Design the fixed part of a small outrunner motor for a racing drone. It joins the stator and two bearings to the arm. We need 8,000 a year.

Take z from the face that sits on the arm. The arm has a 10 mm centring hole through 1.8 mm of metal, and M3 screws on the diagonals, one pair at radius 8 mm and one at 9.5 mm, reaching up to z 3.2. The bearings are 3 x 8 x 3 mm; their outer faces lie at z -1 and z 12.5. The stator has a 10 mm bore and a 12.4 mm yoke, stands from z 6 to 11, and its coils hang down to z 4.3. It is bonded on. Three 1.8 mm leads come up side by side, 9.3 mm from the axis, through an insulating sleeve with a 0.3 mm wall that is bonded into the part. The spinning ring outside is 25.4 mm in bore and starts at z 3.7.

The rotor pulls up with 9 N, pushes down on a hard landing, and reacts up to 0.125 N m. The air gap is only 0.2 mm, so alignment matters.

Everything that matters here is round and on one axis, so it is turned from 6061-T6 bar, which is light and carries the coils' heat to the arm.

A bearing goes in from each end against a shoulder, where the bore narrows to 6.5 mm. Upward thrust presses the lower bearing onto its shoulder and a landing presses the upper one onto the other, so neither can be pushed out. The seats are 7.99 mm, a light press.

The post is 9.96 mm, which leaves a film of adhesive inside the stator. An 11.4 mm step sets the stator at z 6 and stays inside its yoke, clear of the coils. Below, a 9.9 mm pilot centres the motor in the arm.

The flange is 25 mm across and 3.4 mm thick. That takes all 3.2 mm of screw and stays clear of coils and ring. Four curved windows, 3.6 mm wide, lighten it; the leads use one, where the sleeve leaves them 3 mm and keeps them off the metal.

CAD program (build123d, mm):

```python
"""Motor base."""

import math
from build123d import *

MOTOR_CROSS = (16, 19)  # M3 cross of 22xx motors
PILOT_D, PILOT_H, PILOT_PLAY = 10, 1, 0.1  # centres the motor
LEAD_R = 9.3
BASE_D, BASE_T, POST_D, POST_TOP, STATOR_SEAT_D = 25, 3.4, 10, 12.5, 11.4
BASE_WINDOW_W, BASE_WINDOW_ARC = 3.6, 22
BEARING_OD = 8
BEARING_W = 3
BEARING_SEAT_D = BEARING_OD - 0.01
BEARING_ZS, POST_BORE = (-PILOT_H, POST_TOP - BEARING_W), 6.5
STATOR_Z = 6
GLUE = 0.02
EDGE = 0.3
ON_Z = (Align.CENTER, Align.CENTER, Align.MIN)


def polar(r, angle):
    return r * math.cos(math.radians(angle)), r * math.sin(math.radians(angle))


def turned(points):
    """A profile of (radius, z) to revolve about z."""
    with BuildSketch(Plane.XZ) as sketch:
        Polygon(*points, align=None)
    return sketch.sketch


def arc_windows(count, radius, width, arc):
    with BuildSketch() as sketch:
        for k in range(count):
            with BuildLine(mode=Mode.PRIVATE):
                spine = CenterArc((0, 0), radius, 360 * k / count - arc / 2, arc)
            SlotArc(spine, width)
    return sketch.sketch


MOTOR_HOLES = [polar(MOTOR_CROSS[k % 2] / 2, 45 + 90 * k) for k in range(4)]

seat, post, bore, pilot = BEARING_SEAT_D / 2, POST_D / 2 - GLUE, POST_BORE / 2, (PILOT_D - PILOT_PLAY) / 2
with BuildPart() as base:
    revolve(turned([(seat + EDGE, -PILOT_H), (pilot - EDGE, -PILOT_H), (pilot, EDGE - PILOT_H), (pilot, 0),
                    (BASE_D / 2 - EDGE, 0), (BASE_D / 2, EDGE), (BASE_D / 2, BASE_T - 1), (BASE_D / 2 - 1, BASE_T), (STATOR_SEAT_D / 2, BASE_T),
                    (STATOR_SEAT_D / 2, STATOR_Z), (post, STATOR_Z), (post, POST_TOP - EDGE), (post - EDGE, POST_TOP), (seat + EDGE, POST_TOP), (seat, POST_TOP - EDGE),
                    (seat, BEARING_ZS[1]), (bore, BEARING_ZS[1]), (bore, BEARING_ZS[0] + BEARING_W), (seat, BEARING_ZS[0] + BEARING_W), (seat, EDGE - PILOT_H)]), Axis.Z)
    extrude(arc_windows(4, LEAD_R, BASE_WINDOW_W, BASE_WINDOW_ARC), BASE_T, mode=Mode.SUBTRACT)
    with Locations(*MOTOR_HOLES):
        Cylinder(3 / 2, BASE_T, align=ON_Z, mode=Mode.SUBTRACT)

result = base.part
```
